- Power, louder and softer keys of a waterproof speaker, found by touch with wet fingers.
- Datum: inner face of the 3.2 mm top wall, z outward.
- Wall holes: 14 mm at x 36 (power); 10 mm at x 19.5 (louder) and 5.5 (softer); lamp 1.6 at -7.5; microphone 1.4 at -14.
- A rigid plate behind, face at z -1.2, x -19.5 to 44.5, 15.4 wide. Its collars enter the keys from behind up to z 1.1: 12.5 mm in diameter at the power key, 8.5 at the others. They are hollow, and the plate has a 5 mm hole behind each.
- Switch plungers at z -3.7: 1.6 N, 0.2 travel.
- Lamp's light pipe: 1.56 mm pin through to the outside.
- Microphone: 4 mm diameter, with a 0.2 mm waterproof acoustic membrane stuck on its face; together z -0.5 to -2.2, in a 5.8 mm seat.
- 1 m of water, 10 kPa.
- 50,000 a year.

Five openings in one wall have to stay dry, so I cover them with one silicone piece of 70 Shore A, compression moulded: three hollow keys on a flange 1.2 mm thick.

Each key has 0.2 mm play in its hole, but its foot is 0.15 oversize a side. The collar spreads it by another 0.15 from inside, so the foot seals without cement. Lips 0.4 high seal on the wall round the lamp's and microphone's holes. The flange grips the light pipe in a 1.3 mm hole, and a sleeve grips the microphone, whose membrane keeps water out where the sound hole runs through the silicone.

The key's top dishes under the finger: 0.9 mm thick on the large key and 0.6 on the small ones, so that all click at about 2.7 N. A stem crosses 0.3 mm of play, then moves the plunger. Water at 1 m puts 1.5 N on the large key, too little to press it.

Ridges 0.3 high form a power sign, a plus and a minus.

CAD program (CadQuery, mm):

```python
"""Keypad. Three hollow keys of 70 Shore A on one flange; z = 0 lies on the inside of the top wall."""

import cadquery as cq

WALL = 3.2
KEYS = [(36, 14), (19.5, 10), (5.5, 10)]
LAMP_X, LAMP_D, MIC_X, MIC_HOLE = -7.5, 1.6, -14, 1.4
KEY_PROUD, KEY_GAP, MARK_W, MARK_H = 0.1, 0.2, 0.9, 0.3
KEY_TOPS, KEY_WEB, STEM_ROOT, STEM_D, STEM_L = (0.9, 0.6, 0.6), 0.7, 3, 2.6, 3.4  # each key clicks at about 2.7 N
KEY_SEAL_H, KEY_SEAL_BITE = 1.1, 0.15  # hole and collar each bite so far into a key's foot
FLANGE_T, LIP_R, LIP_H, MIC_LIP_D, LAMP_LIP_D = 1.2, 0.45, 0.4, 4.8, 2.8
RETAINER_W = 15.4
RETAINER_ENDS = (-19.5, 44.5)
MIC_D = 4
MIC_H = 1.5
MIC_SUNK = 0.5
SLEEVE_D = 5.8
VENT_T = 0.2
MIC_BACK = MIC_SUNK + VENT_T + MIC_H


def key_strip():
    """The outline that keypad and retainer share"""
    return (
        cq.Sketch()
        .push([(sum(RETAINER_ENDS) / 2, 0)])
        .rect(RETAINER_ENDS[1] - RETAINER_ENDS[0], RETAINER_W)
        .reset()
        .vertices()
        .fillet(0.5)
    )


top = WALL + KEY_PROUD
keypad = cq.Workplane("XY").placeSketch(key_strip()).extrude(-FLANGE_T)
for x, d in KEYS:
    keypad = keypad.union(cq.Workplane("XY", origin=(x, 0, 0)).circle(d / 2 - KEY_GAP).extrude(top))
keypad = keypad.faces(">Z").edges().fillet(0.5)

for (x, d), skin in zip(KEYS, KEY_TOPS):  # sealing foot with its lead-in, hollow and stem
    foot = (
        cq.Workplane("XZ", origin=(x, 0, 0))
        .polyline([
            (0, 0),
            (d / 2 + KEY_SEAL_BITE, 0),
            (d / 2 + KEY_SEAL_BITE, KEY_SEAL_H),
            (d / 2 - KEY_GAP, KEY_SEAL_H + 0.7),
            (0, KEY_SEAL_H + 0.7),
        ])
        .close()
        .revolve(360, (0, 0, 0), (0, 1, 0))
    )
    hollow = (
        cq.Workplane("XY", origin=(x, 0, top - skin))
        .circle(d / 2 - KEY_GAP - KEY_WEB)
        .extrude(-(top + FLANGE_T))
    )
    stem = (
        cq.Workplane("XZ", origin=(x, 0, 0))
        .polyline([(0, -STEM_L), (STEM_D / 2, -STEM_L), (STEM_ROOT / 2, top - skin), (0, top - skin)])
        .close()
        .revolve(360, (0, 0, 0), (0, 1, 0))
    )
    keypad = keypad.union(foot).cut(hollow).union(stem)

marks = (  # ridges that tell the keys apart by touch
    cq.Sketch()
    .push([(KEYS[0][0], 0)])
    .circle(2.8)
    .circle(2.8 - MARK_W, mode="s")
    .reset()
    .push([(KEYS[0][0], -3 / 2)])
    .rect(2.2, 3, mode="s")
    .reset()
    .push([(KEYS[0][0], -3.2 / 2)])
    .rect(MARK_W, 3.2)
    .reset()
    .push([(KEYS[1][0], 0), (KEYS[2][0], 0)])
    .rect(5, MARK_W)
    .reset()
    .push([(KEYS[1][0], 0)])
    .rect(MARK_W, 5)
    .reset()
    .clean()
)
keypad = keypad.union(cq.Workplane("XY", origin=(0, 0, top)).placeSketch(marks).extrude(MARK_H))

# sleeve of the microphone
mic = cq.Workplane("XY", origin=(MIC_X, 0, -MIC_SUNK))
keypad = keypad.union(mic.circle(SLEEVE_D / 2).extrude(-(MIC_BACK - MIC_SUNK)))
keypad = keypad.cut(
    cq.Workplane("XY", origin=(MIC_X, 0, -MIC_SUNK)).circle(MIC_D / 2 - 0.1).extrude(-MIC_BACK)
)

for x, lip, hole in ((MIC_X, MIC_LIP_D, MIC_HOLE + 0.4), (LAMP_X, LAMP_LIP_D, LAMP_D - 0.3)):  # lips seal on the wall round both pinholes
    ring = (
        cq.Workplane("XZ", origin=(x, 0, 0))
        .moveTo(lip / 2, LIP_H - LIP_R)
        .circle(LIP_R)
        .revolve(360, (0, 0, 0), (0, 1, 0))
    )
    pinhole = cq.Workplane("XY", origin=(x, 0, 0)).circle(hole / 2).extrude(2 * FLANGE_T, both=True)
    keypad = keypad.union(ring).cut(pinhole)

result = keypad
```
